- Carries a mobile robot's electronics as one unit, built up on the bench and then lowered into the hull. 12 a year.
- Datum: midway between the front pair of mounting threads, on their seats; x rearward.
- Mounting: M5 threads at x 0 and 203, y ±85, up to 1 mm out of place.
- Motor controller centred at x 58: M4 at 64 × 81 mm.
- Distribution block at x 170: M4 at y ±81.
- Circuit board centred at x 74, y -73: M3 at 102 × 42 mm.
- Six M21 cable sockets facing up at x 236, y ±16, ±48 and ±80. Each reaches 23 mm below its panel's top, with wires leaving downward. Plugs are pushed in with 100 N.
- A battery clamp's foot, 60 mm wide, reaches x 11.
- The hatch is 204 mm wide; the hull ends at x 286.

The sockets need wiring room below them, while everything else lies flat. One folded sheet gives both: a deck whose rear edge turns up and then forward into a shelf. The shelf's top is 72 mm above the seats, which leaves 46 mm between sockets and deck for the wires to bend.

At 196 mm wide, the plate passes the hatch with 4 mm on each side. It runs from x -20 to 264. A notch 68 mm wide, cut back to x 14, clears the clamp's foot by 3 mm.

A plug pushed in with 100 N acts 26.5 mm from the riser. On a 32 mm strip of 3 mm sheet, that is 2,650 / 48 = 55 MPa, so 3 mm 5052-H32 will do. Aluminium also draws some heat from the controller.

Mounting holes are 7 mm for M5, to take up misplaced seats. All holes are laser-cut in the flat; the shelf is bent first, then the riser.

The model, in FreeCAD:

```python
"""Backplate. Its rear edge folds up and over into a shelf for the six motor sockets. The brief's datum is at x = 102 here."""

import FreeCAD as App
import Part
from FreeCAD import Vector

LEFT, RIGHT = -1, 1
SHEET, SHEET_R = 3, 4
M3_CLEAR = 3.4
M4_CLEAR = 4.5
BATTERY_X = -60
STRAP_HOLE_X = 162
DECK_HOLE = 7
BACKPLATE_HOLE_Y = 85
BEARER_XS = (BATTERY_X - STRAP_HOLE_X, BATTERY_X + STRAP_HOLE_X, 305)
BACKPLATE_X0, BACKPLATE_X1, BACKPLATE_W, BACKPLATE_NOTCH, SHELF_X, SHELF_H = 82, 366, 196, (116, 68), 320, 72
SOCKET_X = 338
SOCKET_YS = (80, 48, 16)
SOCKET_HOLE = 21.3
CONTROLLER_X = 160
CONTROLLER_HOLES = (64, 81)
BLOCK_X = 272
BLOCK_HOLE_Y = 81
BOARD_AT = (176, -73)
BOARD_HOLES = (102, 42)


def fillet_bends(shape, x, r):
    """Round the edges that run across the full width of the plate at x."""
    edges = [e for e in shape.Edges if abs(e.Length - BACKPLATE_W) < 1e-4 and abs(e.CenterOfMass.x - x) < 1e-4]
    return shape.makeFillet(r, edges)


def corners(centre, pitches):
    return [(centre[0] + i * pitches[0] / 2, centre[1] + j * pitches[1] / 2) for i in (-1, 1) for j in (-1, 1)]


BACKPLATE_SCREWS = [(x, j * BACKPLATE_HOLE_Y) for x in BEARER_XS[1:] for j in (-1, 1)]
UNIT_SCREWS = corners((CONTROLLER_X, 0), CONTROLLER_HOLES) + [(BLOCK_X, j * BLOCK_HOLE_Y) for j in (-1, 1)]
STANDOFFS = corners(BOARD_AT, BOARD_HOLES)
SOCKETS = [(SOCKET_X, side * y) for side in (LEFT, RIGHT) for y in SOCKET_YS]

section = [
    (BACKPLATE_X0, 0),
    (BACKPLATE_X0, SHEET),
    (BACKPLATE_X1 - SHEET, SHEET),
    (BACKPLATE_X1 - SHEET, SHELF_H - SHEET),
    (SHELF_X, SHELF_H - SHEET),
    (SHELF_X, SHELF_H),
    (BACKPLATE_X1, SHELF_H),
    (BACKPLATE_X1, 0),
]
points = [Vector(x, -BACKPLATE_W / 2, z) for x, z in section]
plate = Part.Face(Part.makePolygon(points + points[:1])).extrude(Vector(0, BACKPLATE_W, 0))
plate = fillet_bends(plate, BACKPLATE_X1 - SHEET, SHEET_R)
plate = fillet_bends(plate, BACKPLATE_X1, SHEET_R + SHEET)

# clears the battery strap's foot
notch_x = BACKPLATE_NOTCH[0] - BACKPLATE_X0
notch = Part.makeBox(2 * notch_x, BACKPLATE_NOTCH[1], SHEET, Vector(BACKPLATE_X0 - notch_x, -BACKPLATE_NOTCH[1] / 2, 0))
notch = notch.makeFillet(SHEET_R, [e for e in notch.Edges if abs(e.Length - SHEET) < 1e-4])

cuts = [notch]
for places, d in ((BACKPLATE_SCREWS, DECK_HOLE), (UNIT_SCREWS, M4_CLEAR), (STANDOFFS, M3_CLEAR)):
    cuts += [Part.makeCylinder(d / 2, SHEET, Vector(x, y, 0)) for x, y in places]
cuts += [Part.makeCylinder(SOCKET_HOLE / 2, SHEET, Vector(x, y, SHELF_H - SHEET)) for x, y in SOCKETS]

result = plate.cut(cuts)
Part.show(result)
```
